- First half of a gripper finger's inner side, from the body to a sprung knuckle.
- Datum: the body pivot; x toward the knuckle, 34 mm away.
- Body pivot: 4 mm pin in a slot 9.7 mm wide, with 5.5 mm bushes and 0.75 mm flanges. For the first 14.5 mm the link must stay inside that slot.
- Knuckle: the next link has lugs 12 mm wide over two 0.75 mm bush flanges, on a 4 mm pin held in this link. The finger is 20 mm wide.
- The next link rests 3.6 degrees anticlockwise of x. Its shoulder, square to its own line and 4.8 mm beyond the knuckle, needs a stop on the clockwise side; it folds away 69 degrees.
- A torsion spring, 8 mm across, lies round the knuckle; its 6.5 mm leg pushes anticlockwise on this link.
- Pull 250 N; 240 Nmm on the stop.
- 800 a year.

The link is narrow in the body and wide at the knuckle, so it becomes a tongue that grows into a fork. Stresses are small: at the tongue's bush, 250 N on (9 − 5.5) × 8 = 28 mm² is 9 MPa. Aluminium 6061 is ample, milled from both sides and then from the inner face for the fork.

The tongue is 8 mm wide, which leaves 0.2 mm beside the bush flanges. The full 20 mm width starts 16.8 mm from the pivot, just clear of the body.

The fork is 13.7 mm wide and takes the lugs and flanges with 0.2 mm of play. Each cheek is 3.15 mm thick and holds the pin. Beyond the knuckle the cheeks continue as a heel whose end faces, cut at 3.6 degrees, meet the next link's shoulder below the pivot line. They are the stop, so it needs no extra piece.

A ledge in the fork's floor, 3.7 mm below the pivot line, supports the spring's leg.

CAD program (OpenSCAD, mm):

```openscad
// Lower link.

$fn = 96;

ORIGIN = [0, 0];
LOWER_L = 34;
LOWER_ANGLE = 22.4;
UPPER_ANGLE = 26;
LEAD_IN = 0.3;
CORNER_R = 1.7;  // inside corners of slots and pockets
BUSH_D = 5.5;
FLANGE_T = 0.75;
FINGER_W = 20;
TONGUE_W = 8;
LUGS_W = 12;
FORK_PLAY = 0.2;
LUG_FORK_W = LUGS_W + 2 * FLANGE_T + FORK_PLAY;
INNER_R = 4.5;
PIN_D = 4;
WIRE_D = 0.8;
COIL_R = 3.6;
COIL_SHIFT = 0.3;  // a coil has room to close round its long bush as it winds; the ledge under its leg pushes it off centre
LEG_FLOOR = COIL_SHIFT - COIL_R - WIRE_D / 2;  // ledges under the springs' legs
LEG_POCKET = 8;
COIL_ROOM = 5;
NECK_L = 16.8;
LOWER_BACK = 5.5;
LOWER_CORNER = 2;
KNUCKLE_STOP = 4.8;
KNUCKLE_STOP_FROM = 2.5;
eps = 0.01;

// The point that lies length from start at that angle, and across to the left of that line.
function polar(start, length, angle, across = 0) =
    start + length * [cos(angle), sin(angle)] + across * [-sin(angle), cos(angle)];

end = [LOWER_L, 0];
kink = UPPER_ANGLE - LOWER_ANGLE;
stop = polar(end, KNUCKLE_STOP, kink, -KNUCKLE_STOP_FROM);  // the cheeks butt on the upper link's shoulder
heel = polar(stop, (stop[1] + LOWER_BACK) / cos(kink), kink - 90);

// A side profile in x and z, extruded to that width about the middle.
module plate(width) {
    rotate([90, 0, 0])
        linear_extrude(height = width, center = true)
            children();
}

// A reamed hole through a tongue or fork of that width, with a lead-in on each side.
module pivot_hole(point, d, width, lead = LEAD_IN) {
    translate([point[0], 0, point[1]])
        rotate([90, 0, 0]) {
            cylinder(d = d, h = width + 2 * eps, center = true);
            for (side = [0, 1])
                mirror([0, 0, side])
                    translate([0, 0, width / 2 - lead])
                        cylinder(r1 = d / 2, r2 = d / 2 + lead + eps, h = lead + eps);
        }
}

// A pocket from start to end along x, open toward +z down to floor.
module slot(start, end, width, floor = -20) {
    translate([(start + end) / 2, 0, floor])
        linear_extrude(height = 40)
            offset(r = CORNER_R)
                square([end - start - 2 * CORNER_R, width - 2 * CORNER_R], center = true);
}

module finger_profile() {
    hull() {
        translate([NECK_L + LOWER_CORNER, INNER_R - LOWER_CORNER]) circle(LOWER_CORNER);
        translate([NECK_L + LOWER_CORNER, LOWER_CORNER - LOWER_BACK]) circle(LOWER_CORNER);
        translate(end) circle(INNER_R);
        polygon([heel, stop, end]);
    }
}

module tongue_profile() {
    hull() {
        translate(ORIGIN) circle(INNER_R);
        translate(end) circle(INNER_R);
    }
}

difference() {
    union() {
        plate(FINGER_W) finger_profile();
        plate(TONGUE_W) tongue_profile();
    }
    slot(LOWER_L - COIL_ROOM, LOWER_L + 10, LUG_FORK_W);
    slot(LOWER_L - LEG_POCKET, LOWER_L + 10, LUG_FORK_W, LEG_FLOOR);
    pivot_hole(ORIGIN, BUSH_D, TONGUE_W);
    pivot_hole(end, PIN_D, FINGER_W);
}
```
